An assembly cell stands on four docks, each a U-shaped cabinet that a trolley rolls into. This part is the cabinet's base, on which its frame is built. Datum: the dock's centre, with the front towards -y.

- Four 45 mm square posts stand on it at x ±350.5, y -405 and 290.
- The 2 mm inner walls stand on it just outside x ±326 and behind y 363.
- The 8 mm wall frames behind the cladding stand on its outer edges: at the sides from x ±400 to ±408, y -455 to 440, and at the rear from y 471 to 479, x ±372.
- The cladding's inner faces lie at x ±408 and y ±479, with inside corner radii of 12 mm at the front and 33 at the rear. At the front its 2 mm sheet turns back into the opening as far as y -388, with its inner faces at x ±326.
- The trolley's castors sweep out to x ±323 and back to y 355, at the height of this part.
- It rests on four M16 levelling studs at x ±367, y -360 and 351, locked by nuts. Up to 2 kN on each.
- Indoor workshop; 80 a year.

The castors pass at this height, so the base has to be open at the front. One U-shaped plate does that and also holds the walls and posts in position for welding.

It is laser-cut from 10 mm S235, 816 x 958 mm over all, with an opening 652 wide and 842 deep. That leaves 3 mm beside the swinging castors, or 1 mm at the front, where the cladding's return lies between. The side strips are 82 mm wide and the rear strip 116. Outer corners of 13 and 34 mm radius stay inside the cladding's bends.

The stud holes are 17.5 mm, for easy levelling, and lie on the middle of each side strip. The rear studs are 38.5 mm from the nearest post's face. Even if the strip alone carried the load, 2,000 x 38.5 / (82 x 10² / 6) = 56 MPa, well under the yield of 235.

The part in OpenSCAD (millimetres):

```openscad
// Dock sole.

$fn = 96;

DOCK_W = 820;
DOCK_D = 962;
OPENING = 648;  // between the cladding's returns at the front
BACK = 361;  // rear edge of the opening in the cabinet's top, from the dock's middle
SKIN = 2;
SKIN_R = 12;
CORNER_R = 33;
PLATE_T = 10;
FOOT_Y = [-390, 381];
STUD_X = 367;
STUD_IN = 30;
STUD_HOLE_D = 17.5;
HALF_W = DOCK_W / 2;
HALF_D = DOCK_D / 2;
WALL_X = OPENING / 2 + SKIN;
eps = 0.01;

module stud_holes() {
    for (x = [-STUD_X, STUD_X], y = [FOOT_Y[0] + STUD_IN, FOOT_Y[1] - STUD_IN])
        translate([x, y, -eps])
            cylinder(d = STUD_HOLE_D, h = PLATE_T + 2 * eps);
}

module horseshoe() {
    x = HALF_W - SKIN;
    y = HALF_D - SKIN;
    r = SKIN_R + 1;
    rear_r = CORNER_R + 1;
    rear_x = x - rear_r;
    rear_y = BACK + SKIN;

    // side legs, with the rear corners
    for (m = [0, 1])
        mirror([m, 0])
            hull() {
                translate([WALL_X + r, -y + r]) circle(r);
                translate([x - r, -y + r]) circle(r);
                translate([rear_x, y - rear_r]) circle(rear_r);
                translate([WALL_X, rear_y]) square([rear_x - WALL_X, y - rear_y]);
            }

    // rear bar
    translate([-rear_x, rear_y]) square([2 * rear_x, y - rear_y]);
}

module sole() {
    difference() {
        linear_extrude(PLATE_T) horseshoe();
        stud_holes();
    }
}

sole();
```
